- Carries the left front caster of a powered chair out from its side beam.
- Datum: the upright swivel axis, at the arm's underside.
- Beam: its flat outer face lies 38 mm inboard. Four M6 countersunk screws come through it and stand 10 mm proud, 76 and 92 mm ahead, 8 and 52 mm up.
- Swivel: a 12 mm stem in two 12 x 28 x 8 mm sealed bearings. A rubber cap with a 28 mm plug, 5 mm long, closes the top.
- Load: up to 950 N upward from the wheel, 40 mm off the swivel axis in any direction.
- Wet floors and rain.
- 300 needed a year.

Seen from above, the arm keeps one outline at every height, so it is a 6063-T6 extrusion sawn 60 mm long. It is 36 mm wide and curves in to meet the beam squarely.

The height sets the bearing spacing: 46 mm between centres. The wheel's 950 N x 40 mm then loads each bearing with about 830 N sideways. The seats are bored to 27.99 mm for a light press. The upper one is 14 mm deep, which leaves 6 mm over the bearing for the cap's plug.

Two hollow cells with 3 mm outer walls save weight. The cell nearest the beam stops 17 mm short of the face, so the four blind M6 threads, 11.5 mm deep, and their drill points stay in solid metal.

The part in build123d (millimetres):

```python
"""Left caster arm."""

import math
from dataclasses import dataclass
from build123d import *

def cos(angle):
    return math.cos(math.radians(angle))


def sin(angle):
    return math.sin(math.radians(angle))


@dataclass(frozen=True)
class Frame:
    """Axes set at an origin and turned by an angle; here they place a point round the bend, seen from above."""

    origin: tuple
    angle: float = 0

    def __call__(self, a, b=0):
        return (self.origin[0] + a * cos(self.angle) - b * sin(self.angle), self.origin[1] + a * sin(self.angle) + b * cos(self.angle))

    def local(self, u, z):
        return Frame((0, 0), -self.angle)(u - self.origin[0], z - self.origin[1])

    def at(self, x):
        return Plane((x, -self.origin[0], self.origin[1]), (0, -cos(self.angle), sin(self.angle)), (-1, 0, 0)).location


LEFT, RIGHT = 1, -1  # the user's sides; the user faces +x, with the left side at +y
PITCH = {3: 0.5, 4: 0.7, 5: 0.8, 6: 1, 8: 1.25, 10: 1.5, 12: 1.75}  # ISO 261 coarse
FRAME_X, FRAME_T = 245, 20
FRAME_OUT = FRAME_X + FRAME_T
CASTER_X = 303
STEM_U = 706  # on the chair, U is ahead of the drive axle, Z above the floor and X out from the middle
CASTER_ARM_Z, CASTER_ARM_H, CASTER_ARM_W, CASTER_ARM_U, STEM_BORE_DEPTH = 215, 60, 36, 790, 14
CASTER_SCREWS = [(u, z) for u in (CASTER_ARM_U - 8, CASTER_ARM_U + 8) for z in (223, 267)]
BEARING_6001 = (12, 28, 8, 17.1)
SEAT_6001 = (27.99, BEARING_6001[2])


def corners(points, radius=0):
    """The face of an anticlockwise polygon whose corners (x, y) or (x, y, r) are rounded."""
    turns = []
    for before, p, after in zip(points[-1:] + points, points, points[1:] + points[:1]):
        at, r = Vector(*p[:2]), p[2] if len(p) > 2 else radius
        a, b = (Vector(*before[:2]) - at).normalized(), (Vector(*after[:2]) - at).normalized()
        half = a.get_angle(b) / 2
        run = r * cos(half) / sin(half)
        turns.append((at + a * run, at + (a + b).normalized() * (r / sin(half) - r), at + b * run, r))
    edges = []
    for turn, after in zip(turns, turns[1:] + turns[:1]):
        edges += [Edge.make_three_point_arc(*turn[:3])] if turn[3] else []
        edges.append(Edge.make_line(turn[2], after[0]))
    return Face(Wire(edges))


def oblong(x0, x1, y0, y1, radius=0):
    return corners([(x0, y0), (x1, y0), (x1, y1), (x0, y1)], radius)


@dataclass(frozen=True)
class Bore:
    """A drilled hole: its mouth, its way in, its finished diameter and the depth of that diameter."""

    at: tuple
    along: tuple
    d: float
    depth: float
    tapped: bool = False
    reamed: bool = False
    blind: bool = False
    sink: float = 0

    @property
    def drill(self):
        return round(self.d - PITCH[self.d], 1) if self.tapped else self.d - 0.2 * self.reamed

    @property
    def drill_depth(self):
        return self.depth + (3 * PITCH[self.d] if self.tapped and self.blind else 0)


def drill(bores):
    """Cuts holes in the part that is being built."""
    tools = []
    for b in bores:
        r, core = b.d / 2, b.drill / 2
        mouth = [(b.sink / 2, 0), (r, b.sink / 2 - r)] if b.sink else [(r, 0)]
        pilot = [(core, b.depth), (core, b.drill_depth)] if b.tapped else []
        floor = [*pilot, (0, b.drill_depth + 0.6 * core)] if b.blind else [(0, b.depth)]
        section = Face(Wire.make_polygon([(x, 0, z) for x, z in [(0, 0), *mouth, (r, b.depth), *floor]]))
        tools.append(Plane(b.at, z_dir=b.along) * Solid.revolve(section, 360, Axis.Z))
    add(tools, mode=Mode.SUBTRACT)


def raise_from(outline, z0, z1, mode=Mode.ADD, taper=0):
    extrude(Pos(0, 0, z0) * outline, abs(z1 - z0), dir=(0, 0, math.copysign(1, z1 - z0)), taper=taper, mode=mode)


ARM_REACH, ARM_BEND = CASTER_ARM_U - STEM_U, CASTER_X - FRAME_OUT


def caster_arm_section(side):
    """Seen from above, about the stem: x ahead; the arm curves in to the beam."""
    half, run = CASTER_ARM_W / 2, ARM_REACH - ARM_BEND
    bend = lambda angle, r: Frame((run, -ARM_BEND), angle)(r)
    with BuildSketch() as section:
        with BuildLine():
            Line((0, half), (run, half))
            CenterArc((run, -ARM_BEND), ARM_BEND + half, 0, 90)
            Line((ARM_REACH + half, -ARM_BEND), (ARM_REACH - half, -ARM_BEND))
            CenterArc((run, -ARM_BEND), ARM_BEND - half, 0, 90)
            Line((0, -half), (run, -half))
            CenterArc((0, 0), half, 90, 180)
        make_face()
        with BuildSketch(mode=Mode.SUBTRACT) as cells:
            with Locations((run, -ARM_BEND)):
                Circle(ARM_BEND + half - 3)
                Circle(ARM_BEND - half + 3, mode=Mode.SUBTRACT)
            add(corners([(run + 1, 17 - ARM_BEND), (run + 60, 17 - ARM_BEND), bend(45, 90), (run + 1, half)]), mode=Mode.INTERSECT)
            add(oblong(half, run - 2, 3 - half, half - 3))
            fillet(cells.vertices(), 2)
        Circle(11, mode=Mode.SUBTRACT)
        if side == RIGHT:
            mirror(about=Plane.XZ, mode=Mode.REPLACE)
    return section.sketch


def caster_arm_holes(side):
    return [Bore((u - STEM_U, -side * ARM_BEND, z - CASTER_ARM_Z), (0, side, 0), 6, 11.5, tapped=True, blind=True) for u, z in CASTER_SCREWS]


side = LEFT

seat, width = SEAT_6001
with BuildPart() as arm:
    raise_from(caster_arm_section(side), 0, CASTER_ARM_H)
    drill([Bore((0, 0, 0), (0, 0, 1), seat, width), Bore((0, 0, CASTER_ARM_H), (0, 0, -1), seat, STEM_BORE_DEPTH)])
    drill(caster_arm_holes(side))

result = arm.part
```
